Inside a 63 mm air cylinder, this piston turns up to 9 bar into 2.8 kN on the rod. The rod's shoulder is the datum: behind it come a plain seat of 13.95 mm diameter and 11.5 mm length, then an M12 thread that ends at 32 mm. A washer 24 x 2.5 and a lock nut 14.4 mm high hold the piston on. It carries a lip seal 63 x 53 x 4, a guide ring 63 x 60 x 5 and a magnet ring 62 x 54 x 4, with an O-ring 14 x 2 to seal it to the rod. At the end of its stroke it lands on a bumper ring 44 mm outside and 32 mm inside. The yearly need is 1,500.

Three rings on the outside decide the length. Grooves of 4.2, 4.4 and 5.2 mm for magnet, seal and guide ring, with four lands of 1.8 mm, add up to 21 mm.

The piston is 62.4 mm across, 0.3 mm clear of the bore all round, so the guide ring takes the side load and no metal rubs. It is turned from 6061-T6, with outside, grooves and bore in one chucking to keep the rings true to the rod.

The rear face has a recess 30 mm across and 8 mm deep for washer and nut. It leaves 13 mm between the rod's shoulder and the washer, more than the 11.5 mm seat, so the nut clamps the piston and not the rod's step. The recess lies inside the bumper's 32 mm bore, so the bumper meets a flat face. At the front, a counterbore 17 mm across and 2.7 deep squeezes the O-ring by about 24%.

CAD program (OpenSCAD, mm):

```openscad
// Piston.

$fn = 96;

EDGE = 0.5;
BORE = 63;
COVER_GROOVE = 2.7;
PISTON_D = BORE - 0.6;
PISTON_L = 21;
PISTON_BORE = 14;
PISTON_SEAL_ID = 53;
PISTON_GROOVE = 4.4;
STUB_GROOVE_D = 17;
MAGNET_ID = 54;
MAGNET_W = 4;
GUIDE_ID = 60;
GUIDE_W = 5;
MAGNET_AT = 1.8;
PISTON_SEAL_AT = 7.8;
GUIDE_AT = 14;
NUT_RECESS_D = 30;
NUT_RECESS = 8;
RING_PLAY = 0.1;  // beside magnet and guide ring
eps = 0.01;

// Revolves a list of [diameter, z] about z.
module turned(profile) {
    rotate_extrude()
        polygon([for (p = profile) [p[0] / 2, p[1]]]);
}

module groove(root_d, z, width, outer_d = BORE + 2) {
    turned([[root_d, z], [outer_d, z], [outer_d, z + width], [root_d, z + width]]);
}

PISTON_GROOVES = [
    [MAGNET_ID, MAGNET_AT, MAGNET_W + 2 * RING_PLAY],
    [PISTON_SEAL_ID, PISTON_SEAL_AT, PISTON_GROOVE],
    [GUIDE_ID, GUIDE_AT, GUIDE_W + 2 * RING_PLAY]
];

module piston() {
    difference() {
        turned([
            [0, 0],
            [PISTON_D - 2 * EDGE, 0],
            [PISTON_D, EDGE],
            [PISTON_D, PISTON_L - EDGE],
            [PISTON_D - 2 * EDGE, PISTON_L],
            [0, PISTON_L]
        ]);
        translate([0, 0, -eps])
            cylinder(d = PISTON_BORE, h = PISTON_L + 2 * eps);
        translate([0, 0, PISTON_L - NUT_RECESS])
            cylinder(d = NUT_RECESS_D, h = NUT_RECESS + eps);
        translate([0, 0, -eps])
            cylinder(d = STUB_GROOVE_D, h = COVER_GROOVE + eps);
        for (sizes = PISTON_GROOVES)
            groove(sizes[0], sizes[1], sizes[2]);
    }
}

piston();
```
